Behind the bow of our robot sit the hull's fuses, and the crew reaches them through a hatch in the upright front wall. Please design the cover for it.

The opening is 344 mm wide and 82 mm high, in 2 mm steel sheet that can take press-in nuts; theirs must have closed ends, so that no water follows the threads into the hull. From the hatch's centre there is flat wall for 200 mm to each side, 68 mm up to the deck's lip and 70 mm down to a bend. The seal is closed-cell foam, 6 mm thick, to be squeezed to 4 mm by spacers at the screws. Squeezed that far it pushes back with 0.06 MPa.

It has to keep out rain and a hose (IP65), and it meets stones and twigs first. Opened a few times a year with a hand tool. 40 a year.

What matters is an even squeeze on the foam, so the cover must stay flat between its screws. It is a plain plate of 5052, laser-cut and powder coated, 392 × 130 × 3 mm. That gives a 24 mm sealing land all round the opening, and its half height of 65 mm stays clear of the lip at 68 and the bend at 70.

Ten M6 screws hold it, five along the top and five along the bottom, 80 mm apart and 56 mm from the middle. The foam pushes with 0.06 × 24 = 1.44 N per mm of edge. Between two screws, a 24 mm strip of this sheet bows about 0.04 mm, and about 0.8 mm over the 112 mm at the ends if the sheet turns freely at the screws, against 2 mm of squeeze. So it needs no folded rim, and a bent cover is easily replaced.

The 6.6 mm holes leave room for scatter in the wall's nuts, and the corners have a radius of 6 mm.

The model, in FreeCAD:

```python
"""Bow cover. All the hull's fuses lie within a hand's reach behind it, and the tray that carries the hull's electronics passes through its hatch once it is unplugged."""

import FreeCAD as App
import Part
from FreeCAD import Vector

CLEAR = {3: 3.4, 4: 4.5, 5: 5.5, 6: 6.6, 8: 9, 10: 11}  # clearance holes, ISO 273
SHEET = 3
HATCH_LAND = 24
BOW_HATCH = (344, 82)
BOW_COVER = tuple(size + 2 * HATCH_LAND for size in BOW_HATCH)
BOW_SCREWS = [(y, z) for y in range(-160, 161, 80) for z in (-56, 56)]


def centred(size, height, radius):
    box = Part.makeBox(size[0], size[1], height, Vector(-size[0] / 2, -size[1] / 2, 0))
    corners = [e for e in box.Edges if e.BoundBox.ZLength > height / 2]
    return box.makeFillet(radius, corners)


def screw_holes(points, size, depth):
    return [Part.makeCylinder(CLEAR[size] / 2, depth, Vector(x, y, 0)) for x, y in points]


cover = centred(BOW_COVER, SHEET, 6)
cover = cover.cut(screw_holes(BOW_SCREWS, 6, SHEET))

result = cover
Part.show(result)
```
